- The middle of a bicycle's front hub: it holds two bearing cups in line and turns with the wheel.
- Datum: the hub's centre.
- Cups: each has a 16.06 mm spigot that enters 9 mm deep, and a flange that must seat at 31 mm on either side. They stay in for good.
- An 8 mm axle passes through and stands still; grease must have room round it.
- Spokes draw the two flanges toward each other. The wheel carries 424 N, and there is no front brake.
- Rain, and visible between the spokes.
- 50,000 a year.

With no braking torque to carry, a plain tube is enough. It is 62 mm long, so that its end faces seat both flanges and take the push of the spokes.

The outside is stock 19.05 mm S355 tube, reamed to 16 mm right through. One bore from end to end keeps the two cups in line, and leaves 4 mm round the axle for grease. The wall is 1.5 mm.

The spigots are 0.06 mm larger than the bore. That stretches the wall by up to 0.06 / 16 = 0.4 %, more than the 0.17 % at which this steel yields. The ends therefore give a little and keep gripping, which is acceptable because the cups are pressed in only once.

Sawing and reaming are all the shaping it needs. Chrome protects the outside.

The part in FreeCAD (millimetres):

```python
"""Front barrel."""

import FreeCAD as App
import Part
from FreeCAD import Vector

BARREL_D, BARREL_BORE, BARREL_HALF = 19.05, 16, 31

half = Part.makeCylinder(BARREL_D / 2, BARREL_HALF).cut(
    Part.makeCylinder(BARREL_BORE / 2, BARREL_HALF)
)
result = half.fuse(half.mirror(Vector(0, 0, 0), Vector(0, 0, 1)))

Part.show(result)
```
